The inner rings of a ball screw's bearings are clamped against a shoulder through a 17 mm spacer. This part does the clamping and turns with the screw. Datum in mm: the spacer's end face, x 0.
- Shaft thread: M12 × 1, running on to x 9.5.
- A coupling begins at x 10.
- Up to x 2 the part turns inside a fixed recess 23 in diameter.
- It is tightened with a spanner from above.
- The screw reverses every few seconds with up to 468 N of thrust; the part must not work loose, yet must come off for a bearing change.
- 1,500 a year, indoors.

Reversing load is what loosens a fine thread, so the nut gets a lock of its own: a radial M3 hole for a set screw, at half its length. There it is 4 mm from the spacer and clear of the fixed recess, where a key can reach it. The set screw must be brass-tipped: a steel point would bruise the shaft's thread, and the nut would not come off cleanly for a bearing change.

The nut is 8 mm long, which leaves 2 mm before the coupling. It is turned from 19 mm hexagon bar in C45, so the spanner flats come with the stock. Over the corners that is 21.9 mm, and it turns freely in the 23 mm recess; 6 mm of the flats stay outside for the spanner. The wall from thread to flat is 3.5 mm, seven turns for the M3 screw.

Both ends are chamfered at 30°. The cross hole is made before the M12 × 1 is tapped, so that the tap clears its burr. The nut is then blackened.

The part in FreeCAD (millimetres):

```python
"""Lock nut. Its z is the brief's x: z = 0 is the face on the spacer."""

import math
import FreeCAD as App
import Part
from FreeCAD import Vector

MOUTH, LEAD_IN = 0.3, 0.5  # chamfer at both ends of the M12 thread; how far inside the flats the end faces stop
BEARING_BORE = 12
LOCK_AF = 19
LOCK_T = 8
DOWN = Vector(0, 0, -1)
UP = Vector(0, 0, 1)
TO_BACK = Vector(0, 1, 0)

corner = LOCK_AF / 2 / math.cos(math.radians(30))
points = [
    Vector(corner * math.cos(math.radians(a)), corner * math.sin(math.radians(a)), 0)
    for a in range(0, 360, 60)
]
nut = Part.Face(Part.makePolygon(points + points[:1])).extrude(Vector(0, 0, LOCK_T))

# corners turned off at 30 degrees on both faces
r, rise = LOCK_AF / 2 - LEAD_IN, 3 * math.tan(math.radians(30))
profile = Part.makePolygon([
    Vector(0, 0, 0),
    Vector(r, 0, 0),
    Vector(r + 3, 0, rise),
    Vector(r + 3, 0, LOCK_T - rise),
    Vector(r, 0, LOCK_T),
    Vector(0, 0, LOCK_T),
    Vector(0, 0, 0),
])
turned = Part.Face(profile).revolve(Vector(0, 0, 0), Vector(0, 0, 1), 360)
nut = nut.common(turned)

nut = nut.cut(Part.makeCylinder(BEARING_BORE / 2, LOCK_T))
for end, inward in ((Vector(0, 0, LOCK_T), DOWN), (Vector(0, 0, 0), UP)):
    nut = nut.cut(Part.makeCone(BEARING_BORE / 2 + MOUTH, BEARING_BORE / 2, MOUTH, end, inward))

nut = nut.cut(Part.makeCylinder(3 / 2, LOCK_AF / 2, Vector(0, 0, LOCK_T / 2), TO_BACK))

result = nut.removeSplitter()
Part.show(result)
```
